Design the spring element of a two-way brake. It sits in a fixed greased drum of 28 mm bore and must lock when the load turns it, yet let go when the crank does.

Datum: the drum's axis and floor. The floor's corner has a 3.6 mm radius, and a disc closes the space at 16.1 mm. Turning parts fill the middle to 11.1 mm radius, except in a gap round one centreline. In that gap stands the load's dog, from 3.1 mm up to the disc. Its flanks are parallel to radii at ±70°, 5 mm from them towards the centreline. The crank's edges face it, parallel to radii at ±82.5° and 2.5 mm from them. Your ends go between dog and edges. The load mostly turns the dog anticlockwise, seen from the disc. A hub takes the core to 6.5 mm radius.

It must hold 3.8 Nm either way at a friction of 0.08, and cost the crank less than 1 Nm. 20,000 a year.

A close coil pressing outward does both jobs. Pushed from inside, an end unwinds the coil and it grips; pushed from outside, it winds the coil up and frees it.

The wire is spring steel, 2.5 mm radially by 2 mm high, which leaves 0.4 mm to the turning parts. The coil touches the drum over 1,650°, or 28.8 radians. Made about 0.5 mm too large, it is wound up 30° on fitting, which takes 0.77 Nm. It then holds 0.77 × (e^2.3 - 1) = 6.9 Nm, and drags on the crank with no more than 0.77 Nm.

Each end bends square inward as a short tang with flat flanks, so dog and crank meet it face to face. The inside bend radius is 2.5 mm, one wire thickness.

At a pitch of 2.1 mm the coil is 11.6 mm high. It rests on the drum's corner radius and stays 0.9 mm below the disc. It is wound left-handed.

CAD program (FreeCAD, mm):

```python
"""Brake spring, drawn as fitted; free, it is about 0.5 mm larger.

z = 0 is the middle of the lower tang's height, 4.6 mm above the drum's floor, and +x is the gap's centreline.
Wound left-handed, so that the load mostly pushes the upper tang, at the dog's root by the disc.
"""

import FreeCAD as App
import Part
from FreeCAD import Vector
from math import cos, radians, sin

CUP_BORE = 28
WIRE_T, WIRE_W, COILS, COIL_PITCH = 2.5, 2, 5, 2.1  # flat wire, wound on edge
COIL_START, TANG_BEND_R, TANG_L = 75, 3.75, 2  # each tang bends square off the coil, so many degrees from the dog's middle
COIL_R = (CUP_BORE - WIRE_T) / 2
COIL_ANGLE = 360 * COILS - 2 * COIL_START
COIL_H = COIL_PITCH * COIL_ANGLE / 360


def polar(radius, angle, z=0):
    return Vector(radius * cos(radians(angle)), radius * sin(radians(angle)), z)


coil = Part.Wire(Part.makeHelix(COIL_PITCH, COIL_H, COIL_R, 0, True).Edges)
section = Part.makePolygon([
    Vector(COIL_R - WIRE_T / 2, 0, -WIRE_W / 2),
    Vector(COIL_R + WIRE_T / 2, 0, -WIRE_W / 2),
    Vector(COIL_R + WIRE_T / 2, 0, WIRE_W / 2),
    Vector(COIL_R - WIRE_T / 2, 0, WIRE_W / 2),
    Vector(COIL_R - WIRE_T / 2, 0, -WIRE_W / 2),
])
spring = coil.makePipeShell([section], True, True)
spring.rotate(Vector(0, 0, 0), Vector(0, 0, 1), -COIL_START)

inner, outer = TANG_BEND_R - WIRE_T / 2, TANG_BEND_R + WIRE_T / 2
bottom = -WIRE_W / 2
# centred on the bend, x along the wire as it leaves the coil, y outward
outline = Part.Wire([
    Part.Arc(polar(outer, 90, bottom), polar(outer, 45, bottom), polar(outer, 0, bottom)).toShape(),
    Part.makeLine(Vector(outer, 0, bottom), Vector(outer, -TANG_L, bottom)),
    Part.makeLine(Vector(outer, -TANG_L, bottom), Vector(inner, -TANG_L, bottom)),
    Part.makeLine(Vector(inner, -TANG_L, bottom), Vector(inner, 0, bottom)),
    Part.Arc(polar(inner, 0, bottom), polar(inner, 45, bottom), polar(inner, 90, bottom)).toShape(),
    Part.makeLine(polar(inner, 90, bottom), polar(outer, 90, bottom)),
])
tang = Part.Face(outline).extrude(Vector(0, 0, WIRE_W))
tang.rotate(Vector(0, 0, 0), Vector(0, 0, 1), COIL_START - 90)
tang.translate(polar(COIL_R - TANG_BEND_R, COIL_START))

upper_tang = tang.translated(Vector(0, 0, COIL_H))
lower_tang = tang.rotated(Vector(0, 0, 0), Vector(1, 0, 0), 180)

result = spring.fuse(upper_tang).fuse(lower_tang)
Part.show(result)
```
